- Stand for the paint tray on top of a road robot.
- Datum: road under the axle; x forward, y left, z up, in mm.
- It stands on a flat lid, top face at z 355.
- Tray: underside at z 442, 341 x 202, centred on x 150. With a full can it loads the stand with 65 N.
- A rail, 15 wide with its top at z 383, slides lengthwise beneath along the centreline and must pass freely. Crews wipe it clean.
- Room on the lid: x -24 to 330, y ±120. Screws and a lamp stand outside this.
- Rain and spilt paint must not collect.
- 200 robots a year, one stand each.

The load is light, but the stand has to bridge a moving rail, so I need two walls and a roof with open ends. A top hat of 2 mm 5052, laser cut and folded four times, gives that in one piece, 87 high and 322 long. Its feet are 14 wide, for welding to the lid.

The walls lean inward, from 194 apart at the foot to 176 at the roof. The wider foot steadies the can against sideways jolts, and the roof stays within the tray's width.

Each wall has two windows, 130 x 47. A hand with a cloth reaches the rail through them, and spilt paint can be rinsed out. Two openings of 110 x 110 in the roof give edges along which the tray is welded from below.

The underside of the roof is at z 440, 57 above the rail.

CAD program (CadQuery, mm):

```python
"""Riser; x and y from the road datum, but z = 0 on the lid's top face, 355 above the road."""

import math

import cadquery as cq

FORE = (1, 0, 0)
SIDES = (-1, 1)  # right, left
SHEET = 2
PLATE = 3
BEND_R = {SHEET: 2}
RIVET_NUT = (9, 16, 2, 12)  # M6: hole, flange, its height, length under it
DECK_Z = 350
HATCH_UNDER = DECK_Z + RIVET_NUT[2]
HATCH_Z = HATCH_UNDER + PLATE
RISER_REAR, RISER_FRONT, RISER_HALF, RISER_TOP_HALF, RISER_FOOT = -14, 308, 97, 88, 14
RISER_WINDOWS, RISER_WINDOW, RISER_WINDOW_Z = (68, 229), (130, 47), 394
TRAY_Z = 442


def hat(half, height, foot, t, top_half, x0, x1):
    """A folded top-hat rail that stands on z = 0; half and height are outside sizes."""
    r = BEND_R[t]
    shift = t * math.tan(math.atan2(height - t, half - top_half) / 2)
    inner, inner_top = half - shift, top_half - shift
    right = [
        (foot, t), (half, t), (top_half, height),
    ]
    under = [
        (inner_top, height - t), (inner, 0), (foot, 0),
    ]
    points = (
        right
        + [(-y, z) for y, z in right[::-1]]
        + [(-y, z) for y, z in under[::-1]]
        + under
    )
    body = cq.Workplane("YZ", origin=(x0, 0, 0)).polyline(points).close().extrude(x1 - x0)
    bends = [
        (half, t, r),
        (inner, 0, r + t),
        (top_half, height, r + t),
        (inner_top, height - t, r),
    ]
    for side in SIDES:
        for y, z, radius in bends:
            middle = ((x0 + x1) / 2, side * y, z)
            body = body.edges(cq.selectors.NearestToPointSelector(middle)).fillet(radius)
    return body


height = TRAY_Z - HATCH_Z
piece = hat(
    RISER_HALF, height, RISER_HALF + RISER_FOOT, SHEET, RISER_TOP_HALF, RISER_REAR, RISER_FRONT
)

for side in SIDES:
    slope = cq.Vector(0, side * (RISER_TOP_HALF - RISER_HALF), height - SHEET)
    wall = cq.Plane(
        origin=(0, side * RISER_HALF, SHEET), xDir=FORE, normal=cq.Vector(*FORE).cross(slope)
    )
    windows = (
        cq.Workplane(wall)
        .pushPoints([(x, RISER_WINDOW_Z - HATCH_Z - SHEET) for x in RISER_WINDOWS])
        .slot2D(*RISER_WINDOW)
        .extrude(3, both=True)
    )
    piece = piece.cut(windows)

for x in RISER_WINDOWS:  # the tray is welded along these openings
    opening = (
        cq.Workplane("XY", origin=(x, 0, height - 3))
        .rect(110, 110)
        .extrude(4)
        .edges("|Z")
        .fillet(15)
    )
    piece = piece.cut(opening)

result = piece
```
